Water rising from a port must turn forward into a flat tube. Datum: tube axis above the port; x forward, y right, z up, in mm.
- Below: flat seat at z -6.5, opening 12.6 (y) x 6.6. Countersunk M4 x 20 screws at x 1, y ±14.5 must enter it by 9.
- Hold a strainer with a rubber rim 16.2 (y) x 10.2 x 2, sealing on the seat, and above it a flow limiter 7.08 diameter x 3.
- Tube end: oval 19.4 x 5.4, end arcs R1.8, flats R36.9. It enters 5.5 from x 18, with an O-ring of 1.46 cord as stretched.
- A clip closes the first 1.2 of the socket. Its arms' inner faces are at y ±12.8, with eyes 2.6 high ending 6.3 behind the mouth.
- Behind: a plate at x -7.4, but at x -6 beyond y ±13.5; a hook at x -5.3 from y 13.5 to 19.5. Above: a cover at z 7.5.
- Under the socket: a floor at z -6, from x 6.7 forward. Beside the seat: a bridge at y 20.5.
- Drinking water, 10 bar, 70 °C. Quantity: 8,000 a year.

Supply pressure reaches this part before the limiter, and screws clamp it, so I choose forged brass CW617N, milled at the seat and the socket.

The strainer's recess is 1.6 mm deep, which squeezes its 2 mm rim by 20 %. Above it a 7 mm bore grips the limiter, and a 5 mm riser meets a passage 9 × 3.2 mm. That passage is milled straight in through the socket, so it needs no plug.

The O-ring's gland stands 1.15 mm off the tube, a squeeze of about 21 %, and leaves a 1.55 mm wall. Beyond it the socket closes to 0.08 mm round the tube to guide it. Two side ramps catch the clip's eyes.

The screw ears are 10.7 mm tall, so a 20 mm screw enters the seat by 9.3 mm. They reach 4.5 mm behind the port, 0.8 mm short of the hook, which leaves room for the scatter of a forged skin.

CAD program (CadQuery, mm):

```python
"""Elbow."""

import cadquery as cq

SIDES = (-1, 1)
FORGE_DRAFT = 3
STOCK = 1  # on the machined faces of the forgings
LEAD_IN, LEAD_IN_L = 0.4, 0.7  # 30 degree chamfers that O-rings slide over
TUBE_Z = -7.5
TUBE_W = 20
TUBE_H = 6
TUBE_R = 2.1
ELBOW_MOUTH = 28
TUBE_END = -0.3
SOCKET_GROW = 2.4
SOCKET_DEPTH = 6
SOCKET_PLAY = 0.08
GLAND = 1.15
GLAND_DEPTH = 3.2
BARB_AT, BARB, BARB_H = 5.9, 1.1, 2.2
PORT_X = 10
PORT_Z = -14
ELBOW_SCREW_X, ELBOW_SCREW_Y, ELBOW_EAR_Z = 11, 14.5, -3.3
GASKET_L = 16
GASKET_W = 10
GASKET_SEAT = 1.6
LIMITER_D = 7
LIMITER_H = 3
PASSAGE_W, PASSAGE_H, PASSAGE_Z, RISER_D, RISER_TOP = 9, 3.2, 0.6, 5, 2.5
CSK_D = 9
M4_CLEAR = 4.5


def oval_arcs(grow=0):
    """The tube's section, grown all round: start, middle and end of its four arcs, anticlockwise."""
    a, b = TUBE_W / 2 - TUBE_R, TUBE_H / 2
    crown = (a * a + b * b - TUBE_R**2) / (2 * (b - TUBE_R))
    r = TUBE_R + grow
    x, y = a + r * a / (crown - TUBE_R), r * (crown - b) / (crown - TUBE_R)
    return [((x, y), (0, b + grow), (-x, y)), ((-x, y), (-a - r, 0), (-x, -y)), ((-x, -y), (0, -b - grow), (x, -y)), ((x, -y), (a + r, 0), (x, y))]


def oval(workplane, grow=0):
    arcs = oval_arcs(grow)
    outline = workplane.moveTo(*arcs[0][0])
    for _, middle, end in arcs:
        outline = outline.threePointArc(middle, end)
    return outline.close()


def barbs():
    """The two ramps of a socket that a clip snaps over; the mouth is at the origin and faces +x."""
    side = TUBE_W / 2 + SOCKET_GROW
    return (
        cq.Workplane("XY")
        .polyline([(-BARB_AT, side - 1), (-2, side - 1), (-2, side - 0.2), (0.8 - BARB_AT, side + BARB), (-BARB_AT, side + BARB)])
        .close()
        .extrude(BARB_H / 2, both=True)
        .mirror("XZ", union=True)
    )


def socket_room():
    """The gland of the O-ring and the seat of the tube; the mouth is at the origin and faces +x."""
    gland = oval(cq.Workplane("YZ"), TUBE_END + GLAND).extrude(-GLAND_DEPTH)
    tube_seat = oval(cq.Workplane("YZ"), TUBE_END + SOCKET_PLAY).extrude(-SOCKET_DEPTH)
    wide_end = oval(cq.Workplane("YZ"), TUBE_END + GLAND + LEAD_IN)
    lead_in = oval(wide_end.workplane(offset=-LEAD_IN_L), TUBE_END + GLAND).loft()
    return gland.union(tube_seat).union(lead_in)


def make_elbow_forging():
    """Origin on the tube's axis, over the port."""
    mouth, half = ELBOW_MOUTH - PORT_X, TUBE_H / 2 + SOCKET_GROW + 0.1
    side_view = (
        cq.Workplane("XZ")
        .polyline([(-6.3, 0), (-5.5, -half), (mouth + STOCK, -half), (mouth + STOCK + 0.3, 0), (mouth + STOCK, half), (-3, half), (-5.8, 3.5)])
        .close()
        .extrude(TUBE_W, both=True)
    )
    elbow = oval(cq.Workplane("YZ"), SOCKET_GROW).extrude(2 * mouth, both=True).intersect(side_view)

    seat = cq.Sketch().rect(13.2, 22).vertices().fillet(4)
    down = PORT_Z - TUBE_Z - STOCK
    for height in ELBOW_EAR_Z - TUBE_Z, down:
        ears = (
            cq.Workplane("XY", origin=(ELBOW_SCREW_X - PORT_X, 0, 0))
            .slot2D(2 * ELBOW_SCREW_Y + 11, 11, 90)
            .extrude(height, taper=FORGE_DRAFT)
        )
        elbow = elbow.union(ears)
    for height, taper in (2, 20), (down, FORGE_DRAFT):
        elbow = elbow.union(cq.Workplane("XY").placeSketch(seat).extrude(height, taper=taper))
    return elbow.union(barbs().translate((mouth, 0, 0)))


mouth, seat = ELBOW_MOUTH - PORT_X, PORT_Z - TUBE_Z

# machined faces of the mouth and the port
elbow = (
    make_elbow_forging()
    .cut(cq.Workplane("YZ", origin=(mouth, 0, 0)).rect(60, 60).extrude(30))
    .cut(cq.Workplane("XY", origin=(0, 0, seat)).rect(60, 60).extrude(-30))
)

# socket and passage
elbow = elbow.cut(socket_room().translate((mouth, 0, 0))).cut(
    cq.Workplane("YZ", origin=(0, 0, PASSAGE_Z)).slot2D(PASSAGE_W, PASSAGE_H).extrude(mouth)
)

# port: gasket seat, limiter bore with its lead-in, riser
elbow = (
    elbow.cut(cq.Workplane("XY", origin=(0, 0, seat)).slot2D(GASKET_L, GASKET_W, 90).extrude(GASKET_SEAT))
    .cut(cq.Workplane("XY", origin=(0, 0, seat)).circle(LIMITER_D / 2).extrude(GASKET_SEAT + LIMITER_H))
    .cut(cq.Workplane("XY", origin=(0, 0, seat)).circle(RISER_D / 2).extrude(RISER_TOP - seat))
    .cut(
        cq.Workplane(
            obj=cq.Solid.makeCone(LIMITER_D / 2 + LEAD_IN, LIMITER_D / 2, LEAD_IN_L, cq.Vector(0, 0, seat + GASKET_SEAT), cq.Vector(0, 0, 1))
        )
    )
)

# screw holes in the ears
result = (
    elbow.copyWorkplane(cq.Workplane("XY", origin=(ELBOW_SCREW_X - PORT_X, 0, ELBOW_EAR_Z - TUBE_Z)))
    .pushPoints([(0, side * ELBOW_SCREW_Y) for side in SIDES])
    .cskHole(M4_CLEAR, CSK_D, 90)
)
```
